Three front keys of a gas meter pass a finger's push to switches that click at 2.6 N after 0.25 mm, and must survive 100 N. With the middle key's centre on the front face as datum, the 2 mm wall has a Ø12.7 hole there and 6.5 mm square holes 12.4 mm to either side across the case; the switch buttons, Ø3.5, have their tops 4.3 mm below the face and arrive sideways, along the case, when their board slides in. Behind the wall is a 1.5 mm high groove at each side, its bottoms 39 mm apart and its lips 34 mm apart, and along the case there is room for 10.9 mm towards the display and 11.6 mm the other way; 3,000 sets a year are needed.

One silicone moulding replaces three loose keys and their springs. Its mat is 21 × 38.5 mm and 1.5 mm thick, so its edges fill the grooves and hold it with no fastener. It is soft enough to be bowed into place.

Each key stands on a web 0.6 mm thick, thin enough to let it sink and springy enough to lift it again. The keys are Ø12.4 and 6.2 mm square, with 0.15 mm clearance in their holes and dished tops.

They stand 1.5 mm proud. The switch needs only 0.25 mm; a harder push squeezes the rubber until the key is flush and the finger lands on the wall. I estimate that about 25 N then reaches the switch, which is to be tested.

Under each key a plunger 0.8 mm high just touches the button. It is a cone, Ø4.8 at the root and Ø3.2 at the tip, so it rides up over the button as the board slides in.

The model, in CadQuery:

```python
"""Keypad. Three dished keys on thin webs in one mat, 60 Shore A. Each rests on its switch, and passes about 25 N when pushed flush with the face.

The origin is on the mat's rear, 3.5 mm straight behind the middle key's centre on the front face. Z points out to the finger, Y runs across the case, and the display lies towards -X.
"""

import cadquery as cq

DRAFT = 1
WIDTH = 43
WALL = 2
KEY_PITCH = 12.4
KEY_D = 12.4
KEY_SIDE = 6.2
KEY_R = 0.9
KEY_PROUD = 1.5
MAT_L = 21
MAT_T = 1.5
WEB_W = 1.8
WEB_T = 0.6
PLUNGER_D, PLUNGER_H = 3.2, 0.8
KEY_Y = {"up": KEY_PITCH, "down": -KEY_PITCH, "menu": 0}
BOARD_W = WIDTH - 2 * WALL - 0.5
PAD_R = 2


def rounded_square(side, radius):
    return cq.Sketch().rect(side, side).vertices().fillet(radius).reset()


top = MAT_T + WALL + KEY_PROUD
square = rounded_square(KEY_SIDE, KEY_R), 0.4, 5, 0.3  # outline, edge radius, width and depth of the dish
keys = {"up": square, "down": square, "menu": (cq.Sketch().circle(KEY_D / 2), 0.8, 10.4, 0.4)}
square_web = rounded_square(KEY_SIDE + 2 * WEB_W, KEY_R + WEB_W)
webs = {"up": square_web, "down": square_web, "menu": cq.Sketch().circle(KEY_D / 2 + WEB_W)}

keypad = cq.Workplane("XY").rect(MAT_L, BOARD_W).extrude(MAT_T).edges("|Z").fillet(PAD_R)
for name, web in webs.items():
    keypad = keypad.cut(cq.Workplane("XY", origin=(0, KEY_Y[name], WEB_T)).placeSketch(web).extrude(MAT_T))

for name, (outline, edge, dish_d, dish_depth) in keys.items():
    dish_r = dish_d**2 / (8 * dish_depth) + dish_depth / 2
    key = (
        cq.Workplane("XY", origin=(0, KEY_Y[name], WEB_T))
        .placeSketch(outline)
        .extrude(top - WEB_T, taper=DRAFT / 2)
        .faces(">Z")
        .edges()
        .fillet(edge)
    )
    dish = cq.Workplane("XZ", origin=(0, KEY_Y[name], top - dish_depth + dish_r)).sphere(dish_r)
    # the cone rides up on the button as the board slides in
    plunger = cq.Solid.makeCone(
        PLUNGER_D / 2, PLUNGER_D / 2 + PLUNGER_H, PLUNGER_H, pnt=cq.Vector(0, KEY_Y[name], -PLUNGER_H)
    )
    keypad = keypad.union(key.cut(dish)).union(cq.Workplane(obj=plunger))

result = keypad
```
